Red outer skin of a toy coupe's left flank, which swings up 180° on the deck. X runs rearward from mid-wheelbase, Y up from the floor, Z outward from the pale backing skin.

A steel pin, 1.5 × 43.5 mm, lies at Y 16.5, Z 0 from X −16.4; the deck's barrel, 3.8 mm across, turns on it from X −6.5 to 17.3. It must stay in under 70 N. A deck spring at X 21.6, 1.7 mm inboard, yields 0.5 mm and should hold the panel at 90°.

Wheels: 10.5 mm, at X ±25, Y 5.25. Between them a chassis ledge at Y 5.85 takes a hand's 10 N. Its latch at X −1.5, under a stop at Y 6.25, has springs 12.6 mm apart, noses 11.4 mm apart at Z 1.2.

Backing sockets, 1.8 × 0.8 mm deep, at (−27.4, 13.6), (−16, 8), (16.3, 8) and (30, 12.2). 200,000 a year, no slides.

The pin is what could hurt a child, so the knuckles shut it in. The front one is blind, with 1.2 mm of wall ahead of the pin. The rear one is melted closed over 1.5 mm once the pin is in. A 70 N push shears that plug at 70 / (π × 1.6 × 1.5) = 9 MPa, well within ABS. The rear knuckle is moulded open, for with a bore that ended at X 27.4, where the plug begins, the part could not take the pin. The last core therefore reaches X 29.3 and runs out through the knuckle's rear end at X 28.9. It comes in from the backing side, and the melt must close its slot there as well as the bore. Its end slopes by 4°, and if it stopped level with the knuckle it would leave a film of up to 0.06 mm across the outer half of the bore.

Mould cores from both faces meet by turns to form the 1.6 mm bores, so no slide is needed. The rear knuckle carries the cam: a flat 1.7 mm from the axis for the shut panel, a crest at 2.2 mm and a flat at 2.1 mm for 90°.

Arches of 6.2 mm radius clear the wheels by 0.95 mm. The sill, at 6.05 mm, lands on the ledge when a hand presses. Below it a waisted tab, 12.2 mm long, is both grip and latch.

It is injection moulded; four 0.7 mm pegs locate the backing.

The model, in CadQuery:

```python
"""Left red side, drawn as moulded, with its rear knuckle still open for the pin."""

import math
import cadquery as cq

WHEELBASE = 50
WHEEL_D = 10.5
AXLES, AXLE_Z = (-WHEELBASE / 2, WHEELBASE / 2), WHEEL_D / 2
DECK_Z = 16.5  # height of the hinge axis above the floor
TAIL_X = 36.3
SIDE_Y = 14.6
PIN_SEAT = 1.6
END_PLAY, LEAD_IN = 0.2, 0.3
PEG_D = 1.6
DRAFT = 2
SHUT_OFF = 4
EDGE_R, SEAM_W, SEAM_DEPTH = 0.3, 0.35, 0.2
TALL = 12  # blanks and cutters clear every skin
KNUCKLE_R, KNUCKLE_OUT, KNUCKLE_TOP, WINDOW_BEVEL = 1.9, 1.75, 2.2, 35
FRONT_KNUCKLE, REAR_KNUCKLE = (-17.9, -6.7), (17.5, 28.9)
STAKE_L = 1.5  # the rear knuckle is melted shut over this length once the pin is in
PIN_X = (-16.4, REAR_KNUCKLE[1] - STAKE_L - 0.3)  # the pin's ends
FRONT_CORES = (PIN_X[0] - 0.3, -15.2, -9.6, FRONT_KNUCKLE[1] + 0.4)
REAR_CORES = (REAR_KNUCKLE[0] - 0.4, 20.4, 26.1, REAR_KNUCKLE[1] + 0.4)  # the last runs out through the knuckle's end, where the pin goes in
DETENTS = {"side": (21.6, -SIDE_Y, 0), "tail": (TAIL_X, -3.3, 90)}  # the deck's springs: place along the car, place across it, turn; only the side's first value is used here
CAM_REST = 1.7
CAM_OPEN = 2.1
CAM_W = 2.4
SIDE = (
    (-36.3, -32.6, -1.0, 3.5, 16.3, 0.6),
    (-35.4, -31.6, -1.0, 3.2, 16.8, 0.8),
    (-33, -30, -0.4, 3.2, 17.1, 0.92),
    (-30.5, -28.5, 0, 3.2, 17.2, 0.96),
    *((x, x, 0, 3.2, 17.2, 1) for x in (-26.5, -24, -21.5, -19, -16, -12)),
    *((x, x, 0, 3.3, 16.8, 1) for x in (-4, 4, 12, 16, 19, 22)),
    (25, 25, 0, 3.4, 16.0, 1),
    (28, 28, 0, 3.4, 15.7, 1),
    (31, 30.5, 0, 3.4, 15.7, 1),
    (34, 33, 0.3, 3.5, 15.7, 0.95),
    (37, 35.6, 1.0, 4.0, 15.7, 0.7),
    (38, 36.5, 1.2, 4.4, 15.4, 0.5),
)
RED_LEVELS = ((0, 1.3), (0.06, 1.7), (0.24, 1.8), (0.3, 1.4), (0.45, 1.4), (0.65, 1.6), (0.78, 1.85), (0.84, 1.8), (0.94, 1.1), (1, 0.5))
ARCH_R, FLARE, FLARE_W, SILL = 6.2, 0.5, 2.2, 6.05
ARCH_FEET = ((-31.2, -17.2), (18.5, 33.3))  # where each arch's legs end, 3 above the floor
BELTLINE = DECK_Z - KNUCKLE_R - END_PLAY
SIDE_PEGS = ((-27.4, 13.6), (-16, 8), (16.3, 8), (30, 12.2))  # where the pale skin is thickest
SIDE_PEG_L = 0.7
SIDE_SEAMS = (((-34.2, 11.6), (-32.3, 11.4), (-30.2, 11.1)), ((31.6, 8.8), (34.3, 10.3), (36.9, 11.8)), ((-35.3, 4.8), (-31.8, 4.8)),
              ((29.7, 14.5), (32.6, 14.4), (35.2, 14.2)))
DOOR_LINE = ((10.3, 14), (10.4, 11.5), (9.7, 8.8), (8.7, 7.5), (7, 7), (4, 7), (-2, 7), (-8, 7), (-11.5, 7), (-13.1, 7.6), (-14, 9.6), (-14.5, 13.2))
HANDLE_AT, HANDLE, HANDLE_H, FILLER_AT, FILLER_D = (6.5, 12.3), (3.6, 0.7), 0.25, (32.5, 12.9), 2.9
TAB_X, TAB_L, TAB_OUT, TAB_T, TAB_R = -1.5, 12.2, 3.65, 1.35, 1.6
WAIST, WAIST_END = 0.5, 1.9
SILL_FLAT, SILL_SLOPE = 0.9, 0.4  # the sills are bevelled to ride up onto the ledges


def spline(poles):
    """A uniform cubic B-spline steered by control points, drawn through its knots."""
    last = len(poles) - 3

    def knot(k):
        return min(max(k, 0), last)

    points = [poles[0]]
    for k in range(1, last):
        a, b, c = poles[k:k + 3]
        before = a + (b - a) * ((k - knot(k - 2)) / (knot(k + 1) - knot(k - 2)))
        after = b + (c - b) * (1 / (knot(k + 2) - k + 1))
        points.append((before + after) * 0.5)
    points.append(poles[-1])
    tangents = [(poles[1] - poles[0]) * 3, (poles[-1] - poles[-2]) * 3]
    return cq.Edge.makeSpline(points, tangents=tangents, parameters=[float(k) for k in range(last + 1)], scale=False)


def skirted(line, way):
    """A line of control points with both ends turned down through the joint face, with draft."""
    def turned_down(p, out):
        foot = cq.Vector(p.x, p.y, min(p.z, 0))
        return [p - out * (max(p.z, 0) * math.tan(math.radians(3))), foot - cq.Vector(0, 0, 0.6), foot - cq.Vector(0, 0, 2.6) + out * 0.2]
    return turned_down(line[0], way * -1)[::-1] + line[1:-1] + turned_down(line[-1], way)


def skin(net):
    """A smooth loft over the joint face, steered by a net of points."""
    rows = [skirted([cq.Vector(*p) for p in row], cq.Vector(0, 1, 0)) for row in net]
    rails = [skirted(list(rail), cq.Vector(1, 0, 0)) for rail in zip(*rows)]
    for _ in range(2):
        rails = [[r[0], *(p for a, b, c in zip(r, r[1:], r[2:]) for p in ((a + b) * 0.5, (a + b * 6 + c) * 0.125)), (r[-2] + r[-1]) * 0.5, r[-1]] for r in rails]
    wires = [cq.Wire.assembleEdges([spline(list(row))]) for row in zip(*rails)]
    return cq.Solid.makeLoft(wires).Faces()[0]


def parted(blank, surface, lift=0):
    """What of a tall blank lies under a surface, and what lies over it."""
    parts = blank.val().split(surface.moved(cq.Location((0, 0, lift)))).Solids()
    tall = [max(v.Z for v in s.Vertices()) > TALL - 0.1 for s in parts]
    return [s for s, t in zip(parts, tall) if not t], [s for s, t in zip(parts, tall) if t]


def rounded(solid, radius):
    """Rounds the edges where cuts break into the sculpted face."""
    face = max((f for f in solid.Faces() if f.geomType() == "BSPLINE"), key=lambda f: f.Area())
    edges = [edge for edge in face.Edges() if edge.positionAt(0.5).z > 0.01]
    return cq.Workplane(obj=solid).newObject(edges).fillet(radius)


def side_net(levels):
    """The side's surface; it swells into a flare round each wheel arch."""
    def point(foot_x, top_x, bow, foot, top, share, t, thick):
        x, y = foot_x + (top_x - foot_x) * t + 4 * bow * t * (1 - t), foot + (top - foot) * t
        from_arch = math.hypot(abs(x) - WHEELBASE / 2, y - AXLE_Z) - ARCH_R
        return x, y, min(thick + FLARE * math.exp(-(from_arch / FLARE_W) ** 2), KNUCKLE_R) * share
    return [[point(*row, *level) for level in levels] for row in SIDE]


def seam(points):
    """The outline of a narrow strip with round ends along a curve through the points."""
    line, steps = cq.Edge.makeSpline([cq.Vector(*p) for p in points]), 3 * len(points)

    def beside(way):
        return [line.positionAt(k / steps) + line.tangentAt(k / steps).cross(cq.Vector(0, 0, way * SEAM_W / 2)) for k in range(steps + 1)]

    left, right = beside(1), beside(-1)
    start, end = (cq.Edge.makeThreePointArc(left[k], line.positionAt(t) + line.tangentAt(t) * (way * SEAM_W / 2), right[k])
                  for k, t, way in ((0, 0, -1), (-1, 1, 1)))
    return cq.Wire.assembleEdges([cq.Edge.makeSpline(left), end, cq.Edge.makeSpline(right), start])


def bore_cores(stations, bore, first, bevel=1):
    """Mould cores that come from above (way 1) and below (-1) by turns; their round tips leave a bore along X."""
    cores, reach, r = [], 3, bore / 2

    def spread(angle):
        return reach * math.tan(math.radians(angle))

    lean = spread(SHUT_OFF)
    for k, (start, end) in enumerate(zip(stations, stations[1:])):
        way = first * (-1) ** k
        outline = (
            cq.Workplane("XZ", origin=(0, DECK_Z, 0))
            .polyline([(start + lean, -way * reach), (end - lean, -way * reach), (end + lean, way * reach), (start - lean, way * reach)])
            .close()
            .extrude(2 * reach, both=True)
        )
        cores.append(
            cq.Workplane("YZ", origin=(start - 1, DECK_Z, 0))
            .moveTo(-r, 0)
            .lineTo(-r - spread(1), way * reach)
            .lineTo(r + spread(bevel if way > 0 else 1), way * reach)
            .lineTo(r, 0)
            .threePointArc((0, -way * r), (-r, 0))
            .close()
            .extrude(end - start + 2)
            .intersect(outline)
        )
    return cores


def pegs(places, length, root=0.5):
    """Pegs that reach below the joint face, with a lead-in."""
    return (
        cq.Workplane(origin=(0, 0, -length))
        .pushPoints(places)
        .circle(PEG_D / 2)
        .extrude(length + root)
        .faces("<Z")
        .edges()
        .chamfer(LEAD_IN)
    )


def tab():
    """A finger grip when it points out, a catch when it points in. It lies along X, under the sill."""
    half, foot = TAB_L / 2, SILL - TAB_T
    edge = [(half - WAIST, 0), (half - WAIST, WAIST_END - WAIST), (half, WAIST_END), (half, TAB_OUT)]
    section = (
        cq.Workplane("YZ", origin=(TAB_X, 0, 0))
        .polyline([(foot, 0), (SILL, 0), (SILL, WAIST_END), (SILL - 0.1, TAB_OUT), (foot + 0.15, TAB_OUT)])
        .close()
        .extrude(TAB_L, both=True)
        .edges("|X and >Z")
        .fillet(0.35)
    )
    return (
        cq.Workplane("XZ", origin=(TAB_X, SILL, 0))
        .polyline([*edge, *((-x, z) for x, z in reversed(edge))])
        .close()
        .extrude(TAB_T)
        .edges("|Y and >Z")
        .fillet(TAB_R)
        .intersect(section)
    )


def sill_bevel(way):
    """The lead-in along the sill, on one side of the tab."""
    return (
        cq.Workplane("YZ", origin=(TAB_X + way * (TAB_L / 2 + 0.1), 0, 0))
        .polyline([(SILL - SILL_SLOPE, SILL_FLAT - 1), (SILL + 2 * SILL_SLOPE, SILL_FLAT + 2), (SILL - SILL_SLOPE, SILL_FLAT + 2)])
        .close()
        .extrude(way * 15)
    )


def arch(x, feet):
    """A wheel arch: round about the axle, with straight legs that run out to its feet."""
    def touch(foot, way):
        across, up = foot - x, 3 - AXLE_Z
        angle = math.atan2(up, across) + way * math.acos(ARCH_R / math.hypot(across, up))
        return x + ARCH_R * math.cos(angle), AXLE_Z + ARCH_R * math.sin(angle)

    front, rear = touch(feet[0], -1), touch(feet[1], 1)
    return (
        cq.Workplane()
        .moveTo(feet[1], 3)
        .lineTo(*rear)
        .threePointArc((x, AXLE_Z + ARCH_R), front)
        .lineTo(feet[0], 3)
        .close()
        .extrude(TALL + 1, taper=-DRAFT)
    )


def side_blank(outside, notch):
    """A side skin with its wheel arches, sill, tab and the notch under the hinge."""
    blank = cq.Workplane().box(120, 80, TALL, centered=(True, True, False))
    for x, feet in zip(AXLES, ARCH_FEET):
        blank = blank.cut(arch(x, feet))
    side = rounded(parted(blank, outside)[0][0], EDGE_R)

    sill = cq.Workplane().box(WHEELBASE, SILL, 3, centered=(True, False, False))
    length, lean = notch[1] - notch[0], math.tan(math.radians(DRAFT))
    gap = (
        cq.Workplane(origin=((notch[0] + notch[1]) / 2, BELTLINE + 2.5, -1))
        .rect(length - 2 * lean, 5 - 2 * lean)
        .workplane(offset=4)
        .rect(length + 6 * lean, 5 + 6 * lean)
        .loft(ruled=True)
    )
    return side.cut(sill).cut(gap).cut(sill_bevel(1)).cut(sill_bevel(-1)).union(tab())


def side_knuckle(start, end):
    """A cam about the pin, with the flat for the open panel along its crest."""
    r, out, top = KNUCKLE_R, KNUCKLE_OUT, KNUCKLE_TOP
    beyond = cq.Workplane(origin=(start - 1, DECK_Z + CAM_OPEN, -5)).box(end - start + 2, 5, 10, centered=False)
    return (
        cq.Workplane("YZ", origin=(start, DECK_Z, 0))
        .moveTo(-r, 0)
        .lineTo(-r - 1, 0)
        .lineTo(-r - 1, 1.2)
        .lineTo(-r, out)
        .lineTo(top - out, out)
        .tangentArcPoint((top, 0), relative=False)
        .tangentArcPoint((top - r, -r), relative=False)
        .lineTo(0, -r)
        .tangentArcPoint((-r, 0), relative=False)
        .close()
        .extrude(end - start)
        .edges("not |X")
        .filter(lambda edge: edge.Center().z > 0.1 and edge.Center().y > DECK_Z - r)
        .fillet(EDGE_R)
        .cut(beyond)
    )


def make_left_red_side():
    outside = skin(side_net(RED_LEVELS))
    side = side_blank(outside, (FRONT_KNUCKLE[1], REAR_KNUCKLE[0]))

    # recesses of even depth: filler cap, handle bowl and seams
    marks = cq.Workplane().pushPoints([FILLER_AT]).circle(FILLER_D / 2).circle(FILLER_D / 2 - SEAM_W).extrude(TALL + 1)
    marks = marks.union(cq.Workplane().pushPoints([HANDLE_AT]).ellipse(HANDLE[0] / 3, HANDLE[1] * 1.3).extrude(TALL + 1))
    for line in (*SIDE_SEAMS, DOOR_LINE):
        marks = marks.union(cq.Workplane().add(seam(line)).toPending().extrude(TALL + 1))
    for recess in parted(marks.translate((0, 0, -1)), outside, -SEAM_DEPTH)[1]:
        side = side.cut(cq.Workplane(obj=recess))

    # a round-edged handle that stands evenly proud
    handle = cq.Workplane().pushPoints([HANDLE_AT]).slot2D(*HANDLE).extrude(TALL)
    for pad in parted(handle, outside, HANDLE_H)[0]:
        side = side.union(rounded(pad, 0.75 * HANDLE_H))

    side = side.union(side_knuckle(*FRONT_KNUCKLE)).union(side_knuckle(*REAR_KNUCKLE))
    for stations in (FRONT_CORES, REAR_CORES):
        for core in bore_cores(stations, PIN_SEAT, -1, WINDOW_BEVEL):
            side = side.cut(core)
    rest = cq.Workplane(origin=(DETENTS["side"][0], DECK_Z, -CAM_REST - 1)).box(CAM_W, 2 * KNUCKLE_TOP, 1, centered=(True, True, False))
    return side.cut(rest).union(pegs(SIDE_PEGS, SIDE_PEG_L))


result = make_left_red_side()
```
